Please design the iron core for a single-phase transformer that feeds a furnace's heaters: 220 V, 50 Hz, 68 primary turns, 7 kW, running for hours in a fan's air stream.

All coils sit on one middle limb. They are wound on a former made to suit that limb. Together they build up 33.5 mm from its face in the window, and the former is 118 mm high. Leave at least 5 mm of air between the coils and the outer limbs. Keep the flux density below 1.4 T.

Clamps hold the core by four M8 bolts in insulating sleeves of 10.5 mm diameter. Measured from the core's centre, these lie 100 mm to each side and 80 mm up and down. The clamps' inner faces stand 140 mm apart. The space in the base is 280 mm wide and 230 mm high. 300 a year.

Flux density sets the middle limb. At 80 × 140 mm it has 0.0112 m², of which about 96%, or 0.01075 m², is iron and the rest the sheets' coating and gaps. So 220 / (4.44 × 50 × 68 × 0.01075) = 1.36 T, below the 1.4 T allowed. That suits plain M400-50A sheet, 0.5 mm thick, which keeps eddy currents low.

The shape is the usual E and I. The outer limbs and yokes are 40 mm wide, as each carries half of the flux. The windows are 40 × 120 mm: the coils' 33.5 mm leave 6.5 mm for air, and the 118 mm former goes in with 2 mm to spare. With these proportions the I sheets come out of the windows of two facing E sheets, so little steel is lost in stamping.

The core measures 240 × 200 × 140 mm, so its stack fills the gap between the clamps. Its sheets are laced into the finished coil from both ends in turn, which staggers the joints.

The four 11 mm holes clear the bolt sleeves. They lie in the corners, in the middle of the yokes' width.

The part in build123d (millimetres):

```python
"""Transformer core."""

from build123d import *

TONGUE = 80
STACK = 140
CORE_BOLT_X = 100
LIMB = TONGUE / 2
WINDOW_H = 1.5 * TONGUE
CORE_HOLE = 11


def grid(x_pitch, y_pitch, columns=2, rows=2):
    return [((i - (columns - 1) / 2) * x_pitch, (j - (rows - 1) / 2) * y_pitch) for i in range(columns) for j in range(rows)]


CORE_HOLES = grid(2 * CORE_BOLT_X, LIMB + WINDOW_H)

with BuildPart() as core:
    with BuildSketch(Plane.XZ):
        Rectangle(3 * TONGUE, 2 * LIMB + WINDOW_H)
        with GridLocations(TONGUE + LIMB, 0, 2, 1):
            Rectangle(LIMB, WINDOW_H, mode=Mode.SUBTRACT)
        with Locations(*CORE_HOLES):
            Circle(CORE_HOLE / 2, mode=Mode.SUBTRACT)
    extrude(amount=STACK / 2, both=True)

result = core.part
```
